A 190 kg battery is lowered by hoist into the steel bay of an industrial truck. It swings on the rope, and the fitter cannot reach beside it. One guide on each side must steer it home and then keep it from shifting.

- The bay has a flat floor and upright side walls. Each wall stands 92 mm from the side of the seated tray.
- The tray is 650 mm wide, 570 high, with square lower edges.
- Catch a tray that comes down almost against the wall, and bring it to within 2 mm of its place.
- Hold 930 N sideways from the seated tray (half its weight).
- A 14 mm hydraulic hose runs along one wall, centred 40 mm from it and 50 above the floor. It is still bending there and strays 3 mm upward. It comes down the same wall, beside the tray, from 395 mm above the floor, where it is centred 60 mm from the wall. The same piece must serve both sides.
- Floor and wall are weldable steel, painted afterwards.
- 300 a year.

The tray needs a slope to slide down and a straight face to rest against, and both fit on the edge of one flat plate. I cut it by laser from 10 mm S235 and weld it upright to floor and wall, so the side push runs along the plate and not across it.

It reaches 90 mm from the wall, which leaves the 2 mm of play. The slope starts 250 mm up, only 3 mm off the wall, and comes in at 27 degrees from vertical. A radius of 100 leads into the straight face, so the tray's square edge has no corner to catch on. The face is straight for the lowest 56 mm.

The hose passes through a 26 mm hole centred on its line, with 6 mm all round for its bend. At least 27 mm of plate stays between hole and edges. The plate is symmetrical through its thickness, so it turns round for the other side.

One guide alone does not save the hose higher up. There the hose reaches 67 mm from the wall and 402 above the floor, 152 over the guide's top, so a tray more than 25 mm out of place would come down on it and could crush it. So I weld a second guide of the same cut to that wall above the first, its foot 350 mm from the floor. It catches the tray from 600 mm up. Its straight face ends 406 up and keeps the tray 23 mm clear of the hose. A single taller plate would not serve both sides, because the truck's wiring hangs down the other wall to about 450 mm above the floor. That makes three guides a truck, 450 a year instead of 300.

CAD program (CadQuery, mm):

```python
"""Battery guide. The wall with the hose takes a second one, its foot 350 above the floor."""

import cadquery as cq

HALF = 425  # half the width
SHELL_T = 8
FLOOR_Z = 75
FLOOR_T = 10
FLOOR_TOP = FLOOR_Z + FLOOR_T
BATTERY = (650, 200, 570)
GUIDE_H = 250  # ramps that steer the battery to its place
GUIDE_LAND = 80
HOSE_WAY = 26
RAM_Y = -30
RAM_PORT_Z = 135
PACK_X = -315
PACK_PORT_X = PACK_X - 42

INSIDE = HALF - SHELL_T
HOSE_AT = (PACK_PORT_X - 20, RAM_Y - 65)  # along the left flank, and along the rear wall
gap = INSIDE - BATTERY[0] / 2 - 2
hose = INSIDE + HOSE_AT[0]

ramp = (
    cq.Workplane("XZ")
    .polyline([(0, 0), (gap, 0), (gap, GUIDE_LAND), (3, GUIDE_H), (0, GUIDE_H)])
    .close()
    .moveTo(hose, RAM_PORT_Z - FLOOR_TOP)
    .circle(HOSE_WAY / 2)
    .extrude(FLOOR_T / 2, both=True)
    .edges(cq.selectors.NearestToPointSelector((gap, 0, GUIDE_LAND)))
    .fillet(100)
)

result = ramp
```
